On this self-driving hospital carrier a cabinet stands on four posts above a low base. You're designing the deck between them, 200 a year. Positions are from the robot's centre, x right and y forward.

It lies on two steel ledges with M6 nuts at (±135, ±90). Posts stand at (±148, ±200), each with a 13.7 mm spigot 4 mm long and up to 800 N; their M8 screws go on down into the ledges. The deck must hide the base covers' opening below, 436 x 676 mm, and stay inside 500 x 740.

Scanners 50 mm square rise past it at (185, 305) and (-185, -305) and look outward 16 mm above its underside. Their brackets hang from M4 screws at (140, 236) and (195, 236). A cable socket hangs from two M4 screws at (187, -314) and (187, -282). Both sets repeat at the opposite signs. A 30 mm cable way goes at (0, -90).

Everything here is a flat plate with holes, so it is laser cut from 5052 aluminium, then drilled and tapped, and powder coated black so that the scanners see no glare.

Thickness comes from two needs. The brackets and sockets hang on M4 threads cut in the plate, and 5 mm gives seven turns. The posts' 4 mm spigots must not reach the ledges. The posts stand over the ledges, so their load goes straight through and doesn't bend the plate.

The outline is 464 x 704 mm with 32 mm corners, which laps the covers' opening by 14 mm except at the scanners. Two opposite corners are cut away beyond x = 120 and y = 255, so that the scanners pass with 25 mm or more to spare. Holes are 14 mm for the spigots, 6.6 mm for the M6 screws and 30 mm for the cables. The top face is 11 mm below the beams.

The model, in build123d:

```python
"""Deck. The dark floor of the scanner slot, open at the two corners where the scanners stand."""

from build123d import *

SIDES = ENDS = (-1, 1)  # left and right; rear and front
CORNERS = [(s, e) for s in SIDES for e in ENDS]
WIDTH, LENGTH, CORNER = 500, 740, 50
SIDE, END = WIDTH / 2, LENGTH / 2
DECK_T = 5
DECK_INSET = 18
DECK_SCREWS = [(s * 135, e * 90) for s, e in CORNERS]
TRUNK_AT = (0, -90)
BIG_WAY = 30
COUPLING_AT = (187, -298)
COUPLING_EARS = [(0, e * 16) for e in ENDS]
SHELF_X = (120, 215)
SHELF_Y = (226, 255, 335)
SHELF_SCREWS = [(140, 236), (195, 236)]
POST_X = 148
POST_Y = 200
POST_SPIGOT = (14, 4)
POSTS = [(s * POST_X, e * POST_Y) for s, e in CORNERS]
CLEAR = {3: 3.4, 4: 4.5, 5: 5.5, 6: 6.6, 8: 9}
ON_FLOOR = (Align.CENTER, Align.CENTER, Align.MIN)
CUT = Mode.SUBTRACT


def outline(corners, plane=Plane.XY):
    """A face through corners (u, v) or (u, v, radius)."""
    turn = sum(a[0] * b[1] - a[1] * b[0] for a, b in zip(corners, [*corners[1:], corners[0]]))
    with BuildSketch(plane) as face:
        Polygon(*[tuple(c[:2]) for c in (corners if turn > 0 else corners[::-1])], align=None)
        for u, v, *radius in corners:
            if radius and radius[0]:
                fillet(face.vertices().sort_by_distance((u, v, 0))[0], radius[0])
    return face.sketch


def around(centre, points):
    return [(centre[0] + u, centre[1] + v) for u, v in points]


def rods(plane, points, d, length, mode=Mode.ADD):
    """Round bosses that stand on the plane; a negative length goes against its normal."""
    with Locations(plane.offset(min(length, 0))), Locations(*[tuple(p) for p in points]):
        Cylinder(d / 2, abs(length), align=ON_FLOOR, mode=mode)


def holes(plane, points, d, depth):
    rods(plane, points, d, depth, CUT)


UNDER_DECK = SHELF_SCREWS + around(COUPLING_AT, COUPLING_EARS)

x, y, r = SIDE - DECK_INSET, END - DECK_INSET, CORNER - DECK_INSET
half = [(x, -y, r), (x, SHELF_Y[1], 5), (SHELF_X[0], SHELF_Y[1], 5), (SHELF_X[0], y, 5)]
with BuildPart() as deck:
    extrude(outline(half + [(-u, -v, r) for u, v, r in half]), DECK_T)
    holes(Plane.XY, POSTS, POST_SPIGOT[0], DECK_T)
    holes(Plane.XY, DECK_SCREWS, CLEAR[6], DECK_T)
    holes(Plane.XY, [(e * u, e * v) for u, v in UNDER_DECK for e in ENDS], 4, DECK_T)
    holes(Plane.XY, [TRUNK_AT], BIG_WAY, DECK_T)

result = deck.part
```
